- Finger cap for a control on top of a household robot. It passes the push to a tactile switch and must not fall out or turn.
- Datum: top of the switch's plunger, which is 3.5 mm across with a 0.15 mm chamfer and moves 0.25 mm. The switch's body starts at least 2.5 mm below.
- The housing has a 14.5 mm round hole on the same axis. The collar round it is 17.4 mm across, and its underside lies 0.2 mm below the datum.
- A slot in the collar, 2 mm wide and 1.9 mm high from that underside, opens toward +Y.
- The housing's outer face is 4.6 to 4.7 mm above the datum on the axis and falls toward +X at about 10°. The cap should look flush.
- Push: up to 50 N. Wet fingers, household cleaner.
- 120,000 a year.

The cap has to follow a sloping surface, so it must be captive and keyed as well as light to press. I mould it in ABS, 14 mm across, which leaves at least 0.25 mm all round in the hole.

A flange of 16.6 mm catches under the collar. It sits 0.4 mm below it at rest, so tolerances cannot hold the switch pressed. A 1.6 mm key runs in the collar's slot and keeps the sloped top, cut at 10.3°, the right way round.

Inside, a post ends in a socket, 1.6 mm deep and tapering to 3.45 mm, that pushes lightly onto the plunger. Its floor is a cross of ribs, 0.75 mm wide at the plunger. At 50 N the cross carries 50 / 4.2 mm² = 12 MPa, which ABS bears. The cap's wall is 1.4 mm, and about 60% of that, or 0.8 mm, is the limit for what meets the roof without sink marks on the visible face. A 5.6 mm post with a plain 2.2 mm core would meet it with a wall of 1.75 mm. So the post is 4.9 mm across and its bore runs on up to the roof, where its wall and the ribs are 0.8 mm thick. The cap parts under its flange, so the mould needs no slide.

CAD program (CadQuery, mm):

```python
"""Button. z = 0 is the upper face of its flange, 0.6 below the top of the switch's plunger."""

import math
import cadquery as cq

DRAFT = 0.7
SLOPE = 10.3
BUTTON_D = 14
CAP_H = 5
CAP_WALL = 1.4
CAP_SOCKET = 0.6


def tan(degrees):
    return math.tan(math.radians(degrees))


def post(x, y, d, root, tip):
    """A drafted round boss or core pin, d across at its tip."""
    height = abs(tip - root)
    return cq.Workplane(
        obj=cq.Solid.makeCone(
            d / 2 + height * tan(DRAFT), d / 2, height, cq.Vector(x, y, root), cq.Vector(0, 0, tip - root)
        )
    )


def rib(length, width, root, tip):
    """A drafted rectangular rib, length x width at its root."""
    shrink = 2 * abs(tip - root) * tan(DRAFT)
    return (
        cq.Workplane("XY", origin=(0, 0, root))
        .rect(length, width)
        .workplane(offset=tip - root)
        .rect(length - shrink, width - shrink)
        .loft(ruled=True)
    )


def sloped_cap(radius, flange, hollow, slope):
    """A cup on a flange, whose top follows the shell's slope."""
    roof = cq.Plane(origin=(0, 0, CAP_H), xDir=(1, 0, -tan(slope)), normal=(tan(slope), 0, 1))
    above = cq.Workplane(roof).rect(60, 60).extrude(30)
    above_room = cq.Workplane(roof).workplane(offset=-CAP_WALL).rect(60, 60).extrude(30)
    room = (
        cq.Workplane("XY", origin=(0, 0, -1))
        .circle(hollow)
        .extrude(2 * CAP_H + 1, taper=DRAFT)
        .cut(above_room)
    )
    return (
        cq.Workplane("XY")
        .circle(radius)
        .extrude(2 * CAP_H, taper=DRAFT)
        .cut(above)
        .faces(">Z")
        .edges()
        .fillet(0.5)
        .union(cq.Workplane("XY").circle(flange).extrude(-1))
        .cut(room)
    )


# where they meet the roof, its wall and ribs are at most 60% as thick, against sink marks
stem = (
    post(0, 0, 4.9, CAP_H - 0.8, -1)
    .cut(post(0, 0, 3.34, -1, CAP_H))  # 3.45 at the seat, on the 3.5 plunger of a 6 x 6 tactile switch; the flange keeps it captive
)
for size in ((4, 0.84), (0.84, 4)):  # the plunger's seat
    stem = stem.union(rib(*size, CAP_H - 0.8, CAP_SOCKET))

key = cq.Workplane("XY", origin=(0, BUTTON_D / 2 - 0.5, 0)).box(1.6, 1.6, 1.8, centered=(True, False, False))

result = (
    sloped_cap(BUTTON_D / 2, BUTTON_D / 2 + 1.3, BUTTON_D / 2 - CAP_WALL, SLOPE)
    .union(stem)  # the cap's sloping roof closes its bore
    .union(key)
)
```
